- Turns a servo's torque into a pull on a car's steering link.
- Datum: the end face of the output shaft, z 0, up away from the servo.
- Shaft: 23-tooth spline, 5.9 over the tips, 5.2 over the roots, from z 0 down to -3. M3 thread in its end, 5.6 deep.
- Screw: M3 x 6, head 6.3 across and 1.9 high.
- The case's boss, 13 across, ends at z -3.7. Nothing may stand above z 8.
- Link holes of 1.6 at 7.7, 13.3 and 19 mm from the axis, on either side.
- 0.83 N m at stall: 44 N at the outer hole, 108 N at the inner, both ways.
- Dust, knocks, no free play on the spline. 20,000 a year.

A spline socket and six holes come free in a mould, so the horn is injection moulded. Glass-filled nylon is tough enough for knocks and stiff enough for steering.

The arm is 44.5 x 11.6 x 2.7. The inner pin presses its hole with 108 / (1.6 x 2.7) = 25 MPa. Across the middle, where the screw's recess weakens it, the outer pull bends the arm with about 17 MPa, even without counting the hub.

The hub, 9.2 across, reaches down to z -3.3 and clears the boss by 0.4. Its socket is 0.02 tight a side, which takes up play. About 2.4 mm of the spline engages fully, and its flanks see some 15 MPa. A cone at the mouth guides it on.

The screw's head sinks into a recess 7 across and 2.1 deep, and clamps a 1.2 mm web against the shaft's end.

The model, in build123d:

```python
"""Horn. Its origin is on the axis at the hub's lower end, which is z -3.3 in the brief; SHAFT_TOP, HORN_TOP and HORN_Z are heights above the servo's underside."""

from math import cos, pi, sin
from build123d import *

DRAFT = 0.6
ROOT_R = 0.3
SHAFT_HOLE = 6.3
SHAFT_TOP = 41.7
SPLINE_TEETH = 23
SPLINE_D = 5.9
SPLINE_ROOT = 5.2
HORN, HORN_TOP, HORN_EDGE_R = (44.5, 11.6, 2.7), 45, 0.2
HORN_HOLES, HORN_HOLE_D, HORN_SINK = (7.7, 13.3, 19), 1.6, (7, 2.1)
HORN_HUB_D, HORN_Z, HORN_SCREW_HOLE, SPLINE_TIGHT = 9.2, 38.4, 3.2, 0.02  # the horn pushes on tight, by so much a side
UP = (Align.CENTER, Align.CENTER, Align.MIN)


def level(z):
    return Plane.XY.offset(z)


def spline_points(tight=0.0):
    """The corners of the output spline, with a tooth on +x."""
    tooth = ((-0.1, SPLINE_D), (0.1, SPLINE_D), (0.4, SPLINE_ROOT), (0.6, SPLINE_ROOT))
    corners = [(2 * pi * (k + share) / SPLINE_TEETH, d / 2 - tight) for k in range(SPLINE_TEETH) for share, d in tooth]
    return [(r * cos(angle), r * sin(angle)) for angle, r in corners]


top, under = HORN_TOP - HORN_Z, HORN_TOP - HORN_Z - HORN[2]
with BuildPart() as horn:
    with BuildSketch(level(under)):
        SlotOverall(*HORN[:2])
    extrude(amount=HORN[2], taper=DRAFT)
    fillet(horn.edges().group_by(Axis.Z)[-1], HORN_EDGE_R)
    with BuildSketch(level(under)):
        Circle(HORN_HUB_D / 2)
    extrude(amount=-under, taper=DRAFT)
    fillet(horn.edges().group_by(Axis.Z)[0], HORN_EDGE_R)
    fillet(horn.faces().filter_by(Plane.XY).sort_by(Axis.Z)[1].inner_wires()[0].edges(), 2 * ROOT_R)
    with Locations(*[(s * r, 0, under) for r in HORN_HOLES for s in (1, -1)]):
        Cylinder(HORN_HOLE_D / 2, HORN[2], align=UP, mode=Mode.SUBTRACT)
    with BuildSketch(level(top)):
        Circle(HORN_SINK[0] / 2)
    extrude(amount=-HORN_SINK[1], taper=DRAFT, mode=Mode.SUBTRACT)
    with BuildSketch():
        Polygon(*spline_points(SPLINE_TIGHT), align=None)
    extrude(amount=SHAFT_TOP - HORN_Z, mode=Mode.SUBTRACT)
    Cone(SHAFT_HOLE / 2, SPLINE_ROOT / 2, (SHAFT_HOLE - SPLINE_ROOT) / 2, align=UP, mode=Mode.SUBTRACT)
    Cylinder(HORN_SCREW_HOLE / 2, top, align=UP, mode=Mode.SUBTRACT)

result = horn.part
```
